The operator's panel of a machine has a bought housing, and we make the plate that closes its front. The plate's centre is the datum.

- Housing: recess 527 x 492, 5 deep, with an opening of 481 x 446 behind it. M4 threads at 505 x 470, which can be 0.3 off.
- Touch screen: its body, 331 x 247, passes through from the front. Its rim, 356 x 272, lies on the plate and has M4 threads at 344 x 232, screwed from behind.
- Four buttons with M22 x 1.5 threads. Three have heads 30 across, and the emergency stop 40.

Gloved, wet hands use it all day. 20 a year.

The plate should lie flush, so it is 5 thick like the recess, and 525 x 490, which leaves 1 mm all round. I laser-cut it from 5052 aluminium. That needs no paint in the wet, and the front edges are broken by 0.4 for the hands.

Laid in dry, the plate wouldn't keep water out. It can run into the 1 mm gap and creep behind the plate, to the screen and the buttons' contacts. So I bed the plate on the recess's floor in an unbroken bead of neutral silicone, which also goes round each screw. The screws' threads run through into the housing, so a little silicone goes under their heads too. The screen's rim and the buttons' fixed collars get the same if they bring no seals of their own. Pressed thin, the bead leaves the plate flush.

The screen's window is 332 x 248 and sits 20 above the centre. That leaves a strip below for the buttons. They stand in one row 164 below the centre and 88 apart, so even the 40 mm stop button has 53 mm to its neighbour's head, enough for a glove. Their holes are tapped, which gives each about three turns of thread.

The four corner holes are 4.8 across instead of 4.5. An M4 screw can then be 0.4 off, which covers the housing's 0.3. The screen's own four holes can stay at 4.5.

CAD program (FreeCAD, mm):

```python
"""Panel front."""

import FreeCAD as App
import Part
from FreeCAD import Vector

CLEARANCE = {3: 3.4, 4: 4.5, 5: 5.5, 6: 6.6, 8: 9, 10: 11, 12: 13.5, 16: 17.5}  # ISO 273
EDGE_BREAK = 0.4  # on the cut edges of sheets that a hand meets


def corners(a, b, centre=(0, 0)):
    x, y = centre
    return [(x + a / 2, y + b / 2), (x - a / 2, y + b / 2), (x - a / 2, y - b / 2), (x + a / 2, y - b / 2)]


BUTTON_D = 22
PANEL_FRONT, SCREEN, SCREEN_AT = (525, 490, 5), (356, 272), (-4, 20)  # the plate is bedded in neutral silicone, which keeps water out
PANEL_SCREWS = corners(505, 470)
PANEL_HOLE_D = 4.8  # ISO 273 coarse
SCREEN_SCREW_D = 4
SCREEN_SCREWS = corners(SCREEN[0] - 12, SCREEN[1] - 40, SCREEN_AT)
PANEL_BUTTONS = [("Black button", (-138, -164)), ("Red button", (-50, -164)), ("Stop button", (38, -164)), ("Green button", (126, -164))]


def hole(d, z0, z1, at):
    return [Part.makeCylinder(d / 2, z1 - z0, Vector(x, y, z0)) for x, y in at]


def rounded(a, b, r, z0, z1, centre=(0, 0)):
    box = Part.makeBox(a, b, z1 - z0, Vector(centre[0] - a / 2, centre[1] - b / 2, z0))
    upright = [e for e in box.Edges if abs(e.CenterOfMass.z - (z0 + z1) / 2) < 0.1]
    return box.makeFillet(r, upright)


def dressed_panel(a, b, t, faces, holes=()):
    """A sheet whose edges are broken round the faces that lie open, given by their heights."""
    sheet = Part.makeBox(a, b, t, Vector(-a / 2, -b / 2, 0))
    sheet = sheet.makeChamfer(EDGE_BREAK, [e for z in faces for e in sheet.Edges if abs(e.CenterOfMass.z - z) < 0.1])
    for d, points in holes:
        sheet = sheet.cut(hole(d, 0, t, points))
    return sheet


front = dressed_panel(*PANEL_FRONT, [PANEL_FRONT[2]], [(PANEL_HOLE_D, PANEL_SCREWS), (BUTTON_D, [p for _, p in PANEL_BUTTONS])])
front = front.cut(rounded(SCREEN[0] - 24, SCREEN[1] - 24, 3, 0, PANEL_FRONT[2], SCREEN_AT))
front = front.cut(hole(CLEARANCE[SCREEN_SCREW_D], 0, PANEL_FRONT[2], SCREEN_SCREWS))

result = front
Part.show(result)
```
